- Lower half of the crossbar on a robot's stand; it joins three posts and carries the head.
- Datum: centre of the posts' top faces, z = 0; x sideways, y to the rear.
- Posts: 40 mm square tubes at x = ±158 and a 30 mm square tube at x = 0, welded from below.
- A cap sheet, 1.5 thick, is welded in between the walls from above and ends level with this part at z = 38. At both ends it bends down, with an outer radius of 22, and closes the U down to z = 3. The head stands on it.
- The head's two M5 screws, heads 8.5 across, go up through the cap at x = ±70 and are tightened from below.
- Cables with plugs up to 17.2 across come up the middle post into the head; someone has to guide them by hand.
- Loads: 150 N forward on the bar, 150 N down on the head.
- People grip and bump into its ends. 120 a year.

Closed by its cap, the bar becomes a box, so thin sheet is enough. I bend a U from 1.5 mm DC01, 356 mm long, 40 mm wide and 38 mm high, flush with the outer posts on every side. Between posts the free span is only 123 mm, and 150 N hardly bends it.

The U opens upward because the head's screws sit inside, under the cap. Two 12 mm holes in the floor, at x = ±70, let screws and driver pass up to them.

In the middle a 22 mm hole lets the cables and their plugs through from the post. The rear wall has a notch above it, 24 mm wide and 10 mm deep, through which a small hook can steer the cable upward.

The upper corners of both walls are rounded to 22 mm to follow the cap, so the bar has no pointed corners at elbow height. That shapes the walls only as seen from the front: left square, their cut edges, at both ends and along the top, could hurt a hand or an arm. So I round the outer edges to 1 mm; they are ground once the cap is welded in, before painting. The rounding runs on under both ends of the floor, where it is ground before welding, as a groove for the outer posts' seams. Laser and two bends make it; the narrow, deep U asks for a gooseneck punch.

The model, in build123d:

```python
"""Bridge channel."""

from build123d import *

BASE_L = 540
BACK_Y = BASE_L / 2
UPRIGHT = 40
TUBE_T = 1.5
STAND_X = 158
BRIDGE_H = 38
BRIDGE_R = 22
EDGE_R = 1  # on the outer cut edges, which hands and arms meet
BRIDGE_NOTCH = (24, 10, 4)  # width, depth, corner radius; in the rear wall, where the head's cables are guided up
WAY_D = 22
BRIDGE_W = 2 * STAND_X + UPRIGHT
HEAD_SCREW_X = 70


def pair(x, y):
    return [(-x, y), (x, y)]


def back_plane(x=0, z=0, y=BACK_Y):
    return Plane((x, y, z), (-1, 0, 0), (0, 1, 0))


def rounded(points):
    """A closed outline through (u, v) or (u, v, corner radius)."""
    with BuildSketch(mode=Mode.PRIVATE) as outline:
        with BuildLine():
            Polyline(*[p[:2] for p in points], close=True)
        make_face()
        for u, v, radius in (p for p in points if len(p) == 3):
            fillet(outline.vertices().sort_by_distance((u, v, 0))[0], radius)
    face = outline.face()
    return face if face.normal_at().Z > 0 else -face


def folded(points, thick, radius):
    """Section of a sheet with square bends: its face runs through the points, and the metal lies to their left."""
    ways = [(Vector(b) - Vector(a)).normalized() for a, b in zip(points, points[1:])]
    lefts = [Vector(-w.Y, w.X) * thick for w in ways]
    near, far = [points[0]], [tuple(Vector(points[0]) + lefts[0])[:2]]
    for point, a, b, p, q in zip(points[1:], ways, ways[1:], lefts, lefts[1:]):
        turns_left = a.cross(b).Z > 0
        near.append((*point, radius + thick * turns_left))
        far.append((*tuple(Vector(point) + p + q)[:2], radius + thick * (not turns_left)))
    return rounded([*near, points[-1], tuple(Vector(points[-1]) + lefts[-1])[:2], *far[::-1]])


def holes(places, diameter, plane=Plane.XY):
    """Round holes through all that lies along the plane's normal, as a body to subtract."""
    with BuildPart(mode=Mode.PRIVATE) as pins:
        with BuildSketch(plane):
            with Locations(*places):
                Circle(diameter / 2)
        extrude(amount=BASE_L, both=True)
    return pins.part


y, x = UPRIGHT / 2, BRIDGE_W / 2
with BuildPart() as channel:
    with BuildSketch(Plane.YZ):
        add(folded([(-y, BRIDGE_H), (-y, 0), (y, 0), (y, BRIDGE_H)], TUBE_T, TUBE_T))
    extrude(amount=x, both=True)
    fillet(channel.edges().filter_by(Axis.Y).group_by(Axis.Z)[-1], BRIDGE_R)
    fillet(channel.edges().filter_by(Axis.X).group_by(Axis.Z)[-1].sort_by(Axis.Y)[0], EDGE_R)  # from the front wall's top it runs on round both ends and the rear wall
    add(holes([(0, 0)], WAY_D), mode=Mode.SUBTRACT)
    add(holes(pair(HEAD_SCREW_X, 0), 12), mode=Mode.SUBTRACT)  # way for the head's screws
    with BuildSketch(back_plane(0, BRIDGE_H, y)):
        RectangleRounded(BRIDGE_NOTCH[0], 2 * BRIDGE_NOTCH[1], BRIDGE_NOTCH[2])
    extrude(amount=-TUBE_T, mode=Mode.SUBTRACT)

result = channel.part
```
